Design the stand that holds one pivot of a robot's sprung wheel cradle. It stands on a steel plate 4.76 mm thick, which has two 5.5 mm holes, 106.5 from the robot's midplane and 15 apart fore and aft, centred under the pivot's axis. The pivot's axis is level, runs across the robot, and lies 29.24 above the plate.

The pivot itself is a shoulder screw: an 8 mm shoulder, 16 long, with an M6 thread 11 long. It comes from the outside and its shoulder seats on your part. The swing arm's bush has a flange whose inner face is 113 from the robot's midplane, and it needs 0.5 of side play. Inboard there is free space.

Each wheel can push or pull with about 40 N. Dry indoor use; 2,000 a year.

What counts here is a square face for the shoulder at the right height. A length of 25 x 12 flat bar in 6061-T6, standing on its sawn end, does that with no milling. It is 39.24 long, which leaves 10 above the axis.

The M6 thread goes straight through the 12 thickness, so the screw's 11 of thread fits. With the outer face 112.5 from the midplane, the bush has its 0.5 of play. Two M5 threads, 15 apart, enter the foot from below; they are drilled 16 deep and end well short of the cross hole.

A 40 N pull at 29.24 above the plate makes 1.2 N·m. The two foot screws lie in line with that pull, so it adds about 80 N to one of them, which is little for M5. All holes are made in one jig that locates on the foot, so the axis height depends on that one face.

The part in FreeCAD (millimetres):

```python
"""Pivot block. Its origin is the middle of its foot, 106.5 from the robot's midplane; x runs fore and aft, y across the robot.
CHASSIS_Z, FLOOR and AXLE_Z are heights above the ground; FLOOR is the top of the plate."""

import math
import FreeCAD as App
import Part
from FreeCAD import Vector

CHASSIS_Z, CHASSIS_T = 46, 4.76
FLOOR = CHASSIS_Z + CHASSIS_T
WHEEL_D = 160
AXLE_Z = WHEEL_D / 2
SWING_EYE = 10
FLAT_BAR, BAR_HOLES = (25, 12), 15  # the bar's section, and the pitch of the screws in the foot


def tan(degrees):
    return math.tan(math.radians(degrees))


def rod(start, way, d, length):
    return Part.makeCylinder(d / 2, length, start, way)


UP = Vector(0, 0, 1)
BACK = Vector(0, 1, 0)


def tapped_hole(at, way, d, core, thread, depth):
    """A blind tapped hole with the drill's point."""
    tip = Part.makeCone(core / 2, 0, core / 2 / tan(59), at + way * depth, way)
    return [rod(at, way, d, thread), rod(at, way, core, depth), tip]


BAR_THREAD = (5, 4.2, 13, 16)
PIVOT_BLOCK_L = AXLE_Z + SWING_EYE - FLOOR


def end_holes(z, way):
    return [s for x in (-BAR_HOLES / 2, BAR_HOLES / 2) for s in tapped_hole(Vector(x, 0, z), way, *BAR_THREAD)]


pivot = Part.makeBox(*FLAT_BAR, PIVOT_BLOCK_L, Vector(-FLAT_BAR[0] / 2, -FLAT_BAR[1] / 2, 0))
pivot = pivot.cut([*end_holes(0, UP), rod(Vector(0, -FLAT_BAR[1], AXLE_Z - FLOOR), BACK, 6, 2 * FLAT_BAR[1])])  # tapped M5 and M6

result = pivot.removeSplitter()
Part.show(result)
```
